- Turns the outermost of three nested shafts in a robot's elbow, and holds the tail bearing of the next one.
- Distances run from a shoulder on the outer shaft, toward its near end.
- Shaft seat: 45.04 mm, with its end at 18 mm; an 8 mm wide key stands 2 mm proud.
- Tail bearing: outer ring 55 × 13 mm, on the same axis, from 19 to 32 mm. It goes in from the open end.
- Mating gear: module 2, 50 teeth, 100 mm away, with teeth from 11 to 43 mm.
- A housing wall with a 68 mm bore stands from the shoulder to 7 mm.
- Gear and shaft enter together through a 106 mm opening.
- 33 N m peak, 1,600 rpm, greased.
- The shop can't grind teeth. 400 a year.

At 100 mm and module 2, the gear has 2 × 100 / 2 − 50 = 50 teeth. Its 104 mm tip circle just passes the 106 mm opening.

It is a stepped ring, 32 mm long. The end by the shoulder is a 62 mm hub that enters the wall's 68 mm bore without touching. The teeth, 14 mm wide, lie from 12 to 26 mm, clear of the wall and inside the mating gear's face.

The bore is 45 mm, so it presses onto the shaft with 0.04 mm of interference. That is done at the bench, as shaft and gear go in together. The keyway backs the press up.

The open end is bored to 55.02 mm, 13 mm deep. The bearing's ring slides in, rests on a floor 5 mm wide, and is held with retaining compound, as nothing closes that side.

Tooth force is 33 / 0.05 = 660 N. The gear is turned from heat-treated 42CrMo4, ground in the bore, broached, and hobbed last.

CAD program (FreeCAD, mm):

```python
"""Roll gear. Its open end is z = 0, and the shaft's shoulder lies at z = 32, so z runs against the brief's distances."""

import math
import FreeCAD as App
import Part
from FreeCAD import Vector

BOND = 0.02                                     # play of a ring or hub that retaining compound holds, where warmth would undo a press fit or nothing could back the press up


def polar(r, angle):
    return r * math.cos(math.radians(angle)), r * math.sin(math.radians(angle))


KEY_WIDTH = 8
KEY_WAY = 2.2                                   # depth of the hub's keyway
MODULE = 2
WHEEL_TEETH = 50
WHEEL_TIP = MODULE * (WHEEL_TEETH + 2)
FIRST, LAST = 6, 20                             # the teeth's ends along z
BORE = 45
LENGTH = 32
BLANK = [(27.5 + BOND / 2, 0.5), (28, 0), (33, 0), (33, FIRST), (WHEEL_TIP / 2, FIRST), (WHEEL_TIP / 2, LAST), (31, LAST), (31, LENGTH), (23, LENGTH), (22.5, 31.5), (22.5, 13), (27.5 + BOND / 2, 13)]
THINNED = 0.02                                  # each gear, in modules: 0.08 mm of backlash a mesh


def spun(corners):
    """A profile of corners (radius, level), revolved about z."""
    points = [Vector(r, 0, z) for r, z in corners]
    section = Part.Face(Part.makePolygon(points + points[:1]))
    return section.revolve(Vector(0, 0, 0), Vector(0, 0, 1), 360)


def flank(module, teeth):
    """(radius, half the tooth's angle in degrees) up a 20 degree involute, from the root to past the tip."""
    pitch = module * teeth / 2
    base, root, tip = pitch * math.cos(math.radians(20)), pitch - 1.25 * module, pitch + 1.05 * module

    def involute(r):
        a = math.acos(min(base / r, 1))
        return math.tan(a) - a

    radii = [root + (tip - root) * k / 5 for k in range(6)]
    return [(r, math.degrees((math.pi / 2 - THINNED) * module / (2 * pitch) + involute(pitch) - involute(r))) for r in radii]


def spline(points):
    curve = Part.BSplineCurve()
    curve.interpolate(points)
    return curve.toShape()


def gap(left, right):
    """The wire round one tooth space, from the points of its two flanks."""
    middle = (left[-1] + right[-1]) * 0.5
    crown = Vector(middle.x * 1.012, middle.y * 1.012, middle.z)
    return Part.Wire([
        spline(left),
        Part.Arc(left[-1], crown, right[-1]).toShape(),
        spline(right[::-1]),
        Part.LineSegment(right[0], left[0]).toShape(),
    ])


side, step = flank(MODULE, WHEEL_TEETH), 360 / WHEEL_TEETH
left = [Vector(*polar(r, half), FIRST) for r, half in side]
right = [Vector(*polar(r, step - half), FIRST) for r, half in side]
space = Part.Face(gap(left, right)).extrude(Vector(0, 0, LAST - FIRST))
spaces = [space.rotated(Vector(0, 0, 0), Vector(0, 0, 1), k * step) for k in range(WHEEL_TEETH)]

keyway = Part.makeBox(BORE / 2 + KEY_WAY, KEY_WIDTH, LENGTH, Vector(0, -KEY_WIDTH / 2, 0))

# Half a step puts the blank's seam in a tooth space, so every tooth tip stays one face
blank = spun(BLANK).rotated(Vector(0, 0, 0), Vector(0, 0, 1), step / 2)

result = blank.cut(spaces + [keyway])
Part.show(result)
```
